This shaft turns the bobbin of a bench coil winder at up to 5,000 rpm, and 2,000 are made a year. Measured from the outer face of its left bearing, positive towards the drive, a 6902 (15 x 28 x 7, inner ring 19.2 across its face) sits at 0 to 7 with a 1 mm circlip behind it, a 14 mm bored counting wheel has its set screw at 48, a 6001 (12 x 28 x 8) sits at 144.5 to 152.5, and a 12 mm bored pulley has its set screw at 163.5 and its bore ends at 178. On the other side a flange with a 24 mm hole ends at -2; beyond it two clamp cones bored 10.1 mm, each 23.5 mm long, need a shoulder at -44, and an 11.5 mm long M10 x 1.5 nut must clamp anything from the bare cones to a 50 mm bobbin, whose wire pulls sideways with 15 N as far out as -117.5, bending the shaft by no more than 0.2 mm, while the drive gives up to 1 N m.

Stiffness and true bearing seats decide this part. I turn it from C45 and grind it between centres. Flat ends would give the centres no seat, so each end has a centre hole of 60 degrees, 5 mm deep, with a 2 mm pilot and a 4.25 mm mouth.

The diameters step down from a 20 mm nose through 15, 14 and 12 mm, so both bearings, the circlip and the wheel slide on from the drive end. Both bearing seats are 0.005 mm over nominal for a tight inner ring; the other fits are 0.02 mm under, for assembly by hand. The left shoulder is 17.5 mm across, so it bears on the inner ring and clears the shield.

The arbor is 10 mm and ends at -161. That leaves 117 mm for two cones, a 50 mm bobbin and the nut. Its thread is 72 mm long, so the nut also reaches the cones when they stand back to back. Under 15 N the 14 mm body and the arbor together bend about 0.05 mm.

Two flats, 0.5 mm deep and 10 mm long, take the set screws, so a burr can't jam a hub.

The model, in build123d:

```python
"""Spindle, about z, which points towards the drive. The left bearing's outer face lies at z = -77, so a place in the brief is z + 77."""

from build123d import *

ARBOR_D = 10
ARBOR_TIP = -238
NOSE_D, NOSE_END, NOSE_ROOT = 20, -121, -80
SHAFT_D, SPINDLE_END, FLAT, FLAT_L = 12, 101, 0.5, 10
CENTRE_PILOT, CENTRE_MOUTH, CENTRE_DEPTH = 2, 4.25, 5  # centre holes, DIN 332 form A
BODY_D = 14
SHOULDER_D = 17.5
TIGHT_FIT, SLIDING_FIT = 0.005, -0.02  # on a diameter: k5 under the inner rings, and what goes together by hand
NOSE_BEARING_BORE, NOSE_BEARING_W = 15, 7  # 6902, ISO 15
BELT_BEARING_BORE, BELT_BEARING_W = SHAFT_D, 8  # 6001, ISO 15
BEARING_FACE = 77
WAVE_H = 1.5
CLIP_D, CLIP_T, CLIP_GROOVE, CLIP_LAND = 14.3, 1, 1.1, 2  # circlip groove, DIN 471
NOSE_BEARING_X, HUB_X = NOSE_BEARING_W - BEARING_FACE, BEARING_FACE - WAVE_H
BELT_BEARING_X, CLIP_X = HUB_X - BELT_BEARING_W, NOSE_BEARING_X + CLIP_T
WHEEL_X = -42
WHEEL_HUB_FROM = 8
WHEEL_L = 18
WHEEL_SCREW = (WHEEL_HUB_FROM + WHEEL_L) / 2
ROUND_X = 86.5
SPINDLE_FLATS = ((BODY_D, WHEEL_X + WHEEL_SCREW), (SHAFT_D, ROUND_X))


def outline(points, plane=Plane.XZ):
    """A polygon; a third number rounds that corner. On the XZ plane it is the half section (radius, z) of a turned piece."""
    clockwise = sum((b[0] - a[0]) * (b[1] + a[1]) for a, b in zip(points, points[1:] + points[:1])) > 0
    with BuildSketch(plane) as section:
        Polygon(*[point[:2] for point in (points[::-1] if clockwise else points)], align=None)
        for point in points:
            if len(point) == 3:
                fillet(section.vertices().sort_by_distance((*point[:2], 0))[0], point[2])
    return section.sketch


arbor, nose, groove = ARBOR_D / 2, NOSE_D / 2, CLIP_D / 2
left_seat, right_seat = ((bore + TIGHT_FIT) / 2 for bore in (NOSE_BEARING_BORE, BELT_BEARING_BORE))
land, body, end = ((d + SLIDING_FIT) / 2 for d in (NOSE_BEARING_BORE, BODY_D, SHAFT_D))
with BuildPart() as spindle:
    revolve(outline([(0, ARBOR_TIP), (arbor - 1.2, ARBOR_TIP), (arbor, ARBOR_TIP + 1.2), (arbor, NOSE_END, 0.5),
                     (nose - 0.5, NOSE_END), (nose, NOSE_END + 0.5), (nose, NOSE_ROOT - 0.5), (nose - 0.5, NOSE_ROOT),
                     (SHOULDER_D / 2, NOSE_ROOT, 0.4), (SHOULDER_D / 2, -BEARING_FACE), (left_seat, -BEARING_FACE, 0.2),
                     (left_seat, CLIP_X - CLIP_GROOVE), (groove, CLIP_X - CLIP_GROOVE), (groove, CLIP_X), (land, CLIP_X),
                     (land, CLIP_X + CLIP_LAND), (body, CLIP_X + 2 * CLIP_LAND), (body, BELT_BEARING_X), (right_seat, BELT_BEARING_X, 0.2),
                     (right_seat, HUB_X), (end, HUB_X), (end, SPINDLE_END - 0.5), (end - 0.5, SPINDLE_END), (0, SPINDLE_END)]), Axis.Z)
    with Locations(*[(d / 2, 0, x) for d, x in SPINDLE_FLATS]):  # flats for the set screws
        Box(2 * FLAT, BODY_D, FLAT_L, mode=Mode.SUBTRACT)
    with Locations(Location((0, 0, SPINDLE_END)), Location((0, 0, ARBOR_TIP), (180, 0, 0))):  # centre holes for grinding
        CounterSinkHole(CENTRE_PILOT / 2, CENTRE_MOUTH / 2, CENTRE_DEPTH, counter_sink_angle=60)

result = spindle.part
```
